Design the sheet for a small variable-reluctance resolver behind a motor's rear bearing. Eight sheets make its 4 mm stator stack.

- The resolver rotor is 24 mm across and has 50 teeth. Sine and cosine must repeat 50 times a turn. Fits and bearings can put it 0.148 mm off centre.
- The stack sits in a 48.03 mm H7 bore, on a shoulder that is open inside 45.4 mm.
- Two washers, 6 mm across, centred 26.2 mm from the axis at 45 and 225 degrees, clamp it.
- Before clamping, a fitter turns it by up to 3.6 degrees with a hand tool from the rear.
- A socket 6 mm wide, fixed to the resolver's front, dips 0.4 mm into the stack at 90 degrees, from 22.35 mm outwards.
- Coils of 0.12 mm wire, 220 turns, are wound on the poles.
- Yearly need: 96,000.

Eight poles at 45 degrees lie 6.25 tooth pitches apart, so successive poles see the rotor a quarter period later. That gives sine, cosine and their opposites without any skew. Each pole has five teeth, with gaps 0.8 mm wide and 0.6 mm deep.

The sheets are stamped from 0.5 mm M400-50A in a progressive die. The bore is 24.3 mm: a gap of 0.15 mm, hardly more than the possible eccentricity, since a wider gap weakens the signal.

The outside is 48 mm, so it turns in its seat, and the washers reach 0.8 mm over its rim. Two 1.5 mm holes at a radius of 22.2 mm take a pin spanner; they lie behind the poles at 0 and 180 degrees, 2.3 mm clear of the slots, whose flat outer walls are 20 mm from the axis and whose corners reach 21.6 mm.

A notch 7 mm wide with its floor at 22 mm clears the socket and leaves 2 mm of yoke. The poles are 3.6 mm wide.

The model, in CadQuery:

```python
"""Resolver stator lamination."""

from math import cos, radians, sin, tan
import cadquery as cq

SHEET = 0.5
RESOLVER_D = 48
POLES, TEETH = 8, 50
POLE_STEP, TOOTH_STEP = 360 / POLES, 360 / TEETH


class RESOLVER:
    bore, teeth, gap_w, gap_depth = 24.3, 5, 0.8, 0.6
    tip, pole, shoe, yoke = 16.2, 3.6, 13.8, 20


RIM_NOTCH_W, RIM_NOTCH_Y, SPANNER_R, SPANNER_D = 7, 22, 22.2, 1.5  # in the resolver's stator: room for its socket, and holes to turn it to zero


def rounded(corners):
    """A sheet-thick punch with a closed outline through corners (x, y) or (x, y, radius)."""
    punch = cq.Workplane("XY").polyline([c[:2] for c in corners]).close().extrude(SHEET)
    for x, y, *radius in corners:
        if radius:
            punch = punch.edges(cq.selectors.NearestToPointSelector((x, y, SHEET / 2))).fillet(radius[0])
    return punch


def turned(corners, angle):
    c, s = cos(radians(angle)), sin(radians(angle))
    return [(p[0] * c - p[1] * s, p[0] * s + p[1] * c, *p[2:]) for p in corners]


def box_corners(x0, x1, y0, y1, radius):
    return [(x0, y0, radius), (x1, y0, radius), (x1, y1, radius), (x0, y1, radius)]


def iron_slot(s):
    """The winding slot between the poles at 0 and 45 degrees."""
    inner, side = s.bore / 2 - 1.5, s.pole / 2
    half = [
        (inner, inner * tan(radians(s.tip))),
        (s.shoe, s.shoe * tan(radians(s.tip)), 0.3),
        (s.shoe, side, 0.5),
        (s.yoke, side, 0.5),
    ]
    other = turned([(p[0], -p[1], *p[2:]) for p in half[::-1]], POLE_STEP)
    return [*half, (s.yoke, s.yoke * tan(radians(POLE_STEP / 2)), 1), *other]


def make_resolver_stator_lamination():
    s = RESOLVER

    # The resolver stator's outline and bore
    part = cq.Workplane("XY").circle(RESOLVER_D / 2).circle(s.bore / 2).extrude(SHEET)
    part = part.cut(rounded(box_corners(-RIM_NOTCH_W / 2, RIM_NOTCH_W / 2, RIM_NOTCH_Y, RESOLVER_D, 0.5)))

    # Winding slots
    slot = rounded(iron_slot(s))
    for k in range(POLES):
        part = part.cut(slot.rotate((0, 0, 0), (0, 0, 1), POLE_STEP * k))

    # Round-ended tooth gaps, from radius r0 to r1
    r0, r1 = s.bore / 2 - s.gap_w, s.bore / 2 + s.gap_depth
    for i in range(s.teeth - 1):
        gaps = (
            cq.Workplane("XY")
            .polarArray((r0 + r1) / 2, TOOTH_STEP * (i - (s.teeth - 2) / 2), 360, POLES)
            .slot2D(r1 - r0, s.gap_w)
            .extrude(SHEET)
        )
        part = part.cut(gaps)

    # Spanner holes
    holes = cq.Workplane("XY").pushPoints([(SPANNER_R, 0), (-SPANNER_R, 0)]).circle(SPANNER_D / 2).extrude(SHEET)
    return part.cut(holes)


result = make_resolver_stator_lamination()
```
